A telescope's worm is turned by a small motor through a spur pair, and this is the gear on the worm. Its shaft, 10.01 mm in diameter, stands 22 mm out of the last bearing and has a flat 4.5 mm off the axis, centred 18 mm from the bearing's face. That bearing's inner ring, 15.1 mm across, needs something to hold it on the shaft. A 3 mm motor plate lies against the bearing, with a 20 mm hole round the shaft and screw heads 2.2 mm high. The pinion has 30 teeth of module 1 and 20 degrees, lies from 6 to 14 mm, delivers 0.5 Nm at 130 rpm, and is centred 37.15 mm away. The worm should turn at about 89 rpm. Yearly quantity: 600.

The speeds ask for 130 / 89 = 1.46, which is 44 teeth against 30. Their centre distance is 37 mm, so the given 37.15 leaves a little play.

The tooth force is 0.5 / 0.015 = 33 N. On an 8 mm face of module 1 that bends the teeth at roughly 10 MPa, so free-cutting brass is ample, and it turns and hobs cleanly.

The teeth start 6 mm from the bearing, just past the screw heads. A nose of 14 mm diameter fills that distance through the plate's hole and bears on the inner ring only, so the gear also keeps the bearing in place.

On the outer side an 8 mm long hub carries an M4 set screw at 18 mm, over the shaft's flat. The bore is 10.04 mm, an easy slide on the shaft.

CAD program (FreeCAD, mm):

```python
"""Gear."""

from math import acos, cos, pi, radians, sin, tan

import FreeCAD as App
import Part
from FreeCAD import Vector

BACKLASH = 0.1
SPUR_MODULE = 1
GEAR_TEETH = 44
SPUR_W = 8
SPUR_START = 6
SPUR_HUB = 8

SPUR_GRUB = SPUR_START + SPUR_W + SPUR_HUB / 2


def gear_face(z, module, teeth):
    """Involute teeth of 20 degrees, the first on +x."""
    pitch, angle = module * teeth / 2, radians(20)
    root, tip = pitch - 1.25 * module, pitch + module

    def polar(r, a):
        return Vector(r * cos(a), r * sin(a), z)

    def flank(r, side, k):
        roll = acos(min(pitch * cos(angle) / r, 1))
        half = (pi * module / 2 - BACKLASH) / (2 * pitch) + tan(angle) - angle - tan(roll) + roll
        return polar(r, 2 * pi * k / teeth + side * half)

    arcs = []
    for k in range(teeth):
        arcs += [
            Part.Arc(flank(root, -1, k), flank(pitch, -1, k), flank(tip, -1, k)),
            Part.Arc(flank(tip, -1, k), polar(tip, 2 * pi * k / teeth), flank(tip, 1, k)),
            Part.Arc(flank(tip, 1, k), flank(pitch, 1, k), flank(root, 1, k)),
            Part.Arc(
                flank(root, 1, k),
                polar(root, 2 * pi * (k + 0.5) / teeth),
                flank(root, -1, (k + 1) % teeth),
            ),
        ]
    return Part.Face(Part.Wire([arc.toShape() for arc in arcs]))


def spur_gear(teeth, bore, nose):
    """The nose reaches back to the worm's bearing."""
    end = SPUR_START + SPUR_W
    top = end + SPUR_HUB
    hub_r = bore / 2 + 5

    wheel = gear_face(SPUR_START, SPUR_MODULE, teeth).extrude(Vector(0, 0, SPUR_W))
    hub = Part.makeCylinder(hub_r, SPUR_HUB - 0.5, Vector(0, 0, end))
    hub_chamfer = Part.makeCone(hub_r, hub_r - 0.5, 0.5, Vector(0, 0, top - 0.5))
    grub = Part.makeCylinder(4 / 2, bore / 2 + 6, Vector(0, 0, SPUR_GRUB), Vector(1, 0, 0))

    body = Part.makeCylinder(nose / 2, SPUR_START).multiFuse([wheel, hub, hub_chamfer]).removeSplitter()
    body = body.cut(Part.makeCylinder(bore / 2, top))
    body = body.cut(Part.makeCone(bore / 2 + 0.3, bore / 2, 0.3))
    return body.cut(grub)


GEAR = (GEAR_TEETH, 10.04, 14)

result = spur_gear(*GEAR)
Part.show(result)
```
